- Swinging jaw body of a crusher; 24 a year.
- Datum: bearing axis, mid-width.
- Two bearings, 650 mm outside, lie 245 to 445 mm to each side. The shaft slides in with both fitted. The frame's bearing housings begin at 533 mm.
- Two dies, 1230 mm wide and 1000 mm long, on a flat seat 380 mm in front; they meet 1370 mm below. Side liners stand 1250 mm apart.
- Toggle seat, 80 x 46 x 910 mm, facing back and 47° up: underside centred 203 mm behind, 1820 mm below.
- Return rod: eye 70 mm wide on a 40 mm pin, 235 mm behind, 2010 mm below.
- A fixed 80 mm tie rod crosses about 125 mm in front, 636 mm below. It needs 45 mm free all round.
- Peak loads: rock 3.7 MN at 1875 mm below, toggle 5.1 MN, shaft 3.9 MN upward.
- Stress-relieving furnace: 4 x 2.5 m, door 1.2 m high.

The body has to be stiff over 3 m and still hang on two bearings, so it is a hollow box in cast steel. The wall behind the dies is 80 mm thick, the sides are 55 mm, and two inner ribs of 40 mm tie front to back. At 24 a year, a wooden pattern with core boxes for these rooms pays; a foam pattern would burn with every casting and leave carbon in the steel.

The shaft pushes up into the barrel. I centre the barrel's outside 35 mm above the bearing axis, which makes the crown 139 mm thick. Its bore runs right through and is relieved to 664 mm in the middle, so the shaft goes in with both bearings on it.

The barrel is 910 mm wide, which leaves 78 mm a side for covers and seals. Below it the die seat spreads to 1220 mm, 15 mm clear of each liner.

A window of 235 x 190 mm lets the tie rod through. The heel has a milled groove for the toggle seat, and a fork for the return rod.

Lying on its face, the casting is under 0.9 m high and passes the furnace door.

CAD program (FreeCAD, mm):

```python
"""Pitman."""

import math
import FreeCAD as App
import Part
from FreeCAD import Vector

PAD_HIGH = 6
CAST_R = 20
DIE_END = 1010
DOVETAIL = 20
CLAMP_HALF = 35
CLAMP_Z = DIE_END + CLAMP_HALF
JAW_BOLT_Y = (-330, 0, 330)
JAW_BOLT_SEAT = 40
JAW_HOLE = 39
TIGHTENER_UP = 20
UPPER_BOLT_Z = CLAMP_Z + TIGHTENER_UP + 16
TOE_GRIP = 270
CENTRE_GRIP = 670
UPPER_GRIP = 830
DIE_KEY = (15, 60, 200)
LEDGE, JAW_BOSS_D, SPOT_FACE_D = 45, 110, 112
RIB_Y = 165
BARREL_R, BARREL_RISE, PITMAN_HALF, FACE_HALF, PITMAN_WALL, PITMAN_RIB = 430, 35, 455, 610, 55, 40
MOVING_SEAT, NOSE_X = (380, -1370), 430
HEEL, ROD_EYE, HEEL_ANGLE, HEEL_CORNER, NECK = (-245, -1775), (-235, -2010), 133, (-26, -75), (-350, -470)
DUST_UP = 165
DUST_BOLT_Y = range(-375, 376, 250)
SHIELD_Z = (-245, 135)
SHIELD_SCREWS = [(y, z) for y in (-190, 190) for z in (-170, 60)]
LIFT_EYE_Y, CROWN_Z, PITMAN_BORE, PITMAN_LEAD = 345, BARREL_R + BARREL_RISE + 20, 664, (650.4, 4)
TIE_WINDOW, TIE_WINDOW_R, CORE_HOLES, CORE_HOLE_R, BEAD = [(100, -636), (145, -636)], 95, [(100, -1250), (140, -1920)], 90, (35, 20)
SEAT_BACK = 62
SEAT_HIGH = 80
KEEPER_SCREWS = [(-100, -30), (-100, 30)]
ROD_EYE_WIDE = 70
ROD_FORK = 154
PIN_D = 40
BEARING_D = 650
BAFFLE_Y = 225
PITMAN_BEARING_Y = 245
COVER_CIRCLE = 715
COVER_SCREWS = 12
PITMAN_SEAT_D = BEARING_D - 0.04
PITMAN_PORTS, PITMAN_PORT_R = {"grease": (115, 100), "probe": (132, 60)}, 468
PORT = ((24, 2), (10, 14))
DUCT_D = 9
STOCK = 6  # on the machined faces of castings
SIDES = (-1, 1)
X, Y, Z = Vector(1, 0, 0), Vector(0, 1, 0), Vector(0, 0, 1)
METRIC = {4: (0.7, 7, 2.8, 3.2), 6: (1, 10, 4, 5.2), 8: (1.25, 13, 5.3, 6.8), 10: (1.5, 16, 6.4, 8.4), 12: (1.75, 18, 7.5, 10.8), 16: (2, 24, 10, 14.8),
          20: (2.5, 30, 12.5, 18), 24: (3, 36, 15, 21.5), 30: (3.5, 46, 18.7, 25.6), 36: (4, 55, 22.5, 31), 42: (4.5, 65, 26, 34),
          48: (5, 75, 30, 38), 56: (5.5, 85, 35, 45), 64: (6, 95, 40, 51), 80: (6, 115, 50, 64)}


def swung(point, angle, origin=(0, 0)):
    """A point (x, z) turned from x toward z, then counted from origin."""
    c, s = math.cos(math.radians(angle)), math.sin(math.radians(angle))
    return (origin[0] + point[0] * c - point[1] * s, origin[1] + point[0] * s + point[1] * c)


def heading(a, b):
    return math.degrees(math.atan2(b[1] - a[1], b[0] - a[0]))


def spot(point, y=0):
    return (point[0], y, point[1])


def facing(point, way):
    """The place of a round part whose z points that way."""
    way = Vector(way)
    x_dir = Z.cross(way) if way.y else Y
    return App.Placement(Vector(point), App.Rotation(x_dir, way.cross(x_dir), way, "ZXY"))


def on_moving(x, z):
    return (MOVING_SEAT[0] + x, MOVING_SEAT[1] + z)


def on_heel(x, z):
    return swung((x, z), HEEL_ANGLE, HEEL)


def flare(x):
    """Half the width of a die wedge at x from the seat."""
    return CLAMP_HALF + x * math.tan(math.radians(DOVETAIL))


BACK_ANGLE = heading(on_heel(*HEEL_CORNER), NECK)
DUST_AT = swung((DUST_UP, 0), BACK_ANGLE, on_heel(*HEEL_CORNER))


def outline(*corners, r=0):
    """A closed face through corners (x, y) or (x, y, radius); r rounds those that name no radius."""
    points = [Vector(corner[0], corner[1], 0) for corner in corners]
    bends = []
    for corner, before, point, after in zip(corners, points[-1:] + points[:-1], points, points[1:] + points[:1]):
        radius = corner[2] if len(corner) > 2 else r
        if radius:
            back, on = (before - point).normalize(), (after - point).normalize()
            half = back.getAngle(on) / 2
            tangent = radius / math.tan(half)
            middle = (back + on).normalize() * (radius / math.sin(half) - radius)
            bends.append((point + back * tangent, point + middle, point + on * tangent))
        else:
            bends.append((point,))
    edges = []
    for last, bend in zip(bends[-1:] + bends[:-1], bends):
        edges.append(Part.LineSegment(last[-1], bend[0]).toShape())
        if len(bend) > 1:
            edges.append(Part.Arc(*bend).toShape())
    return Part.Face(Part.Wire(edges))


def band(*circles):
    """The face that a band makes round circles (x, y, radius), listed anticlockwise; radius 0 is a corner."""
    pairs = list(zip(circles, circles[1:] + circles[:1]))
    normals = [heading(a, b) - math.degrees(math.acos((a[2] - b[2]) / math.dist(a[:2], b[:2]))) for a, b in pairs]
    edges = []
    for (a, b), start, end in zip(pairs, normals, normals[1:] + normals[:1]):
        edges.append(Part.LineSegment(Vector(*swung((a[2], 0), start, a), 0), Vector(*swung((b[2], 0), start, b), 0)).toShape())
        if b[2]:
            middle = start + (end - start) % 360 / 2
            edges.append(Part.Arc(*[Vector(*swung((b[2], 0), angle, b), 0) for angle in (start, middle, end)]).toShape())
    return Part.Face(Part.Wire(edges))


def across(sketch, y0, y1):
    """Extrudes a side view from y0 to y1."""
    return sketch.rotated(Vector(0, 0, 0), X, 90).translated(Vector(0, y0, 0)).extrude(Vector(0, y1 - y0, 0))


def boss(points, way, d, length):
    cylinders = []
    for point in points:
        cylinder = Part.makeCylinder(d / 2, length)
        cylinder.Placement = facing(point, way)
        cylinders.append(cylinder)
    return cylinders


def drill(body, points, way, d, depth):
    return body.cut(boss(points, way, d, depth))


def tap(body, points, way, d, depth):
    """A blind thread, with its core drilled three pitches deeper."""
    body = drill(body, points, way, d, depth)
    return drill(body, points, way, d - METRIC[d][0], depth + 3 * METRIC[d][0])


def grease_port(body, points, way, depth):
    """A spot face, a thread M10x1 and the duct behind it."""
    for d, deep in (*PORT, (DUCT_D, depth)):
        body = drill(body, points, way, d, deep)
    return body


def cast_room(sketch, y0, y1, r=CAST_R):
    """The hollow of a casting from y0 to y1, with fillets along both side walls."""
    room = across(sketch, y0, y1)
    return room.makeFillet(r, [e for e in room.Edges if e.BoundBox.YLength < 1])


def both_sides(half):
    """Closes half an outline (x, z) by its mirror image in z."""
    return [*half, *[(x, -z, *r) for x, z, *r in reversed(half)]]


def ring(count, circle, z, start=0):
    return [(*swung((circle / 2, 0), start + k * 360 / count), z) for k in range(count)]


def jaw_bolt_lines(upper, centre):
    """Height on the die seat, angle and grip of the upper, centre and lower jaw bolts."""
    return [(UPPER_BOLT_Z, 180 + DOVETAIL, upper), (0, 180, centre), (-CLAMP_Z, 180, TOE_GRIP)]


def die_seat_edge(stock=0, tip=50):
    """The seat of the dies, from the ledge under the lower wedge up to the slope over the tightening wedges."""
    ledge, top = stock - CLAMP_Z - LEDGE, CLAMP_Z + TIGHTENER_UP - stock
    return [(30, ledge), (stock, ledge), (stock, top + flare(stock)), (tip, top + flare(tip))]


def jaw_bolt_ends(on_jaw, upper, centre):
    """For each row of jaw bolts: the seats of its nuts, the way to its heads, and its grip."""
    for z, angle, grip in jaw_bolt_lines(upper, centre):
        head, end = on_jaw(JAW_BOLT_SEAT, z), on_jaw(*swung((grip, 0), angle, (JAW_BOLT_SEAT, z)))
        yield [Vector(*spot(end, y)) for y in JAW_BOLT_Y], (Vector(*spot(head)) - Vector(*spot(end))).normalize(), grip


def die_keys(stock=0):
    """Corners (y, z, radius) of the two keys that centre the dies."""
    y, z, r = DIE_KEY[1] / 2 + stock, DIE_KEY[2] / 2 + stock, 20 + stock
    return [[(-y, middle - z, r), (y, middle - z, r), (y, middle + z, r), (-y, middle + z, r)] for middle in (-DIE_END / 2, DIE_END / 2)]


def die_seat_bosses(on_jaw, upper, centre, stock):
    """The keys and the bosses of the jaw bolts, as cast."""
    middle = Vector(*spot(on_jaw(0, 0)))
    out = Vector(*spot(on_jaw(1, 0))) - middle
    bosses = []
    for corners in die_keys(stock):
        key = outline(*corners).extrude(Vector(0, 0, 5 + DIE_KEY[0] + stock))
        key.Placement = facing(middle - out * 5, out)
        bosses.append(key)
    for ends, way, _ in jaw_bolt_ends(on_jaw, upper, centre):
        bosses += boss([end - way * stock for end in ends], way, JAW_BOSS_D, 90 + stock)
    return bosses


def jaw_bolt_holes(body, on_jaw, upper, centre):
    for ends, way, grip in jaw_bolt_ends(on_jaw, upper, centre):
        body = drill(body, ends, way * -1, SPOT_FACE_D, 60)
        body = drill(body, ends, way, JAW_HOLE, grip)
    return body


def heel_groove(stock=0):
    """Corners (x, z) of the groove for the toggle seat."""
    return [on_heel(*p) for p in both_sides([(0, stock - SEAT_HIGH / 2), (stock - SEAT_BACK, stock - SEAT_HIGH / 2)])]


def pitman_ports():
    """Places and way in of the grease ports over both bearings, and of the ports for their probes."""
    return [([spot(swung((PITMAN_PORT_R + PORT[0][1], 0), angle), s * (PITMAN_BEARING_Y + y)) for s in SIDES], spot(swung((-1, 0), angle))) for angle, y in PITMAN_PORTS.values()]


def pitman_threads():
    """Places, way, size and depth: for lifting eyes, protection plate, dust flap, covers and toggle keepers."""
    on_sides = [p[:2] for p in ring(COVER_SCREWS, COVER_CIRCLE, 0, 15)] + [on_heel(*p) for p in KEEPER_SCREWS]
    return [([(0, s * LIFT_EYE_Y, CROWN_Z) for s in SIDES], Z * -1, 56, 88),
            ([(NOSE_X, y, z) for y, z in SHIELD_SCREWS], X * -1, 24, 48),
            ([spot(DUST_AT, y) for y in DUST_BOLT_Y], spot(swung((0, -1), BACK_ANGLE)), 12, 25),
            *[([spot(p, s * PITMAN_HALF) for p in on_sides], Y * -s, 20, 36) for s in SIDES]]


def pitman_windows(wider=0):
    """The slot for the tie rod, and two core holes."""
    return [band(*[(x, z, TIE_WINDOW_R + wider) for x, z in TIE_WINDOW]),
            *[Part.Face(Part.Wire([Part.Circle(Vector(x, z, 0), Z, CORE_HOLE_R + wider).toShape()])) for x, z in CORE_HOLES]]


def pitman_casting(stock=0):
    """Hollow and ribbed, with the bearing barrel on top and stock on the faces that are machined"""
    nose = NOSE_X + stock
    seat = [on_moving(*p) for p in die_seat_edge(stock, nose - MOVING_SEAT[0])]
    back_of_face, toe, side, pad = MOVING_SEAT[0] - 80, -2530, PITMAN_HALF - PAD_HIGH, PITMAN_HALF + stock
    rib_in, rib_out, wall = RIB_Y - PITMAN_RIB / 2, RIB_Y + PITMAN_RIB / 2, side - PITMAN_WALL
    room = outline((-300, -420), (-118, -1735), (-55, -1900), (10, -2045), (215, -2320), (back_of_face, -2320), (back_of_face, -420), r=35)
    casting = across(outline(*seat, (nose, SHIELD_Z[1] - 1.7 * stock), (360, 255), (-420, -40), (*NECK, 200), (*on_heel(*HEEL_CORNER), 30), (*on_heel(-26, 70), 10), (-245, -1890, 40),
                             (-40, -2075, 100), (155, -2350, 60), (155, -2480, 30), (290, toe, 60), (seat[0][0], toe, 30)), -side, side)
    casting = casting.fuse(boss([(0, -pad, BARREL_RISE)], Y, 2 * BARREL_R - 2, 2 * pad))
    casting = casting.fuse(across(band(*[(*on_heel(*p), 26) for p in KEEPER_SCREWS]), -pad, pad))
    casting = casting.cut([cast_room(room, -rib_in, rib_in), *[cast_room(room, s * rib_out, s * wall) for s in SIDES]])
    for s in SIDES:
        casting = casting.fuse(across(outline(*seat, (nose, -180), (390, -180, 20), (back_of_face, -310, 60), (back_of_face, -2490, 30), (330, toe, 30), (seat[0][0], toe, 30)), s * side, s * FACE_HALF))
        ribs = []
        for z in (-1000, -1680, -2200):  # ribs behind the wings of the die seat
            rib = outline((back_of_face, s * side), (back_of_face, s * (FACE_HALF - 10)), (90, s * side))
            ribs.append(rib.translated(Vector(0, 0, z)).extrude(Vector(0, 0, 50)))
        casting = casting.fuse(ribs)
        casting = casting.fuse(across(band((*ROD_EYE, 52), (-40, -2060, 0), (-225, -1885, 0)), s * (ROD_EYE_WIDE / 2 + 4), s * (ROD_FORK / 2 - 3)))
        casting = casting.fuse(boss([spot(ROD_EYE, s * (ROD_EYE_WIDE / 2 + 1 - stock))], Y * s, 80, (ROD_FORK - ROD_EYE_WIDE) / 2 - 1 + 2 * stock))
    for ports in pitman_ports():
        casting = casting.fuse(boss(*ports, 50, 30))
    casting = casting.fuse(boss([(0, s * LIFT_EYE_Y, CROWN_Z + stock) for s in SIDES], Z * -1, 130, 50))
    casting = drill(casting, [(0, -pad, 0)], Y, PITMAN_SEAT_D - 2 * stock, 2 * pad)  # bored through: the shaft slides in with both bearings on it
    relief = outline(*both_sides([(0, BAFFLE_Y), (BEARING_D / 2 - STOCK - 1, BAFFLE_Y), (PITMAN_BORE / 2, BAFFLE_Y - 50)]))
    casting = casting.cut(relief.revolve(Vector(0, 0, 0), Y, 360))
    for window, bead in zip(pitman_windows(), pitman_windows(BEAD[0])):
        beads = []
        for s in SIDES:
            beads.append(across(bead, s * (rib_in - BEAD[1]), s * (rib_out + BEAD[1])))
            beads.append(across(bead, s * (wall - BEAD[1]), s * side))
        casting = casting.fuse(beads).cut(across(window, -side, side))
    casting = casting.cut(across(outline(*heel_groove(stock)), -pad, pad))
    casting = casting.fuse(die_seat_bosses(on_moving, UPPER_GRIP, CENTRE_GRIP, stock))
    return casting.removeSplitter()


pitman = pitman_casting()
for threads in pitman_threads():
    pitman = tap(pitman, *threads)
for ports in pitman_ports():
    pitman = grease_port(pitman, *ports, PITMAN_PORT_R - BEARING_D / 2 + 20)
for s in SIDES:
    pitman = drill(pitman, [(0, s * PITMAN_HALF, 0)], Y * -s, *PITMAN_LEAD)
pitman = drill(pitman, [spot(ROD_EYE, -ROD_FORK / 2)], Y, PIN_D, ROD_FORK)
pitman = jaw_bolt_holes(pitman, on_moving, UPPER_GRIP, CENTRE_GRIP)

result = pitman.removeSplitter()
Part.show(result)
```
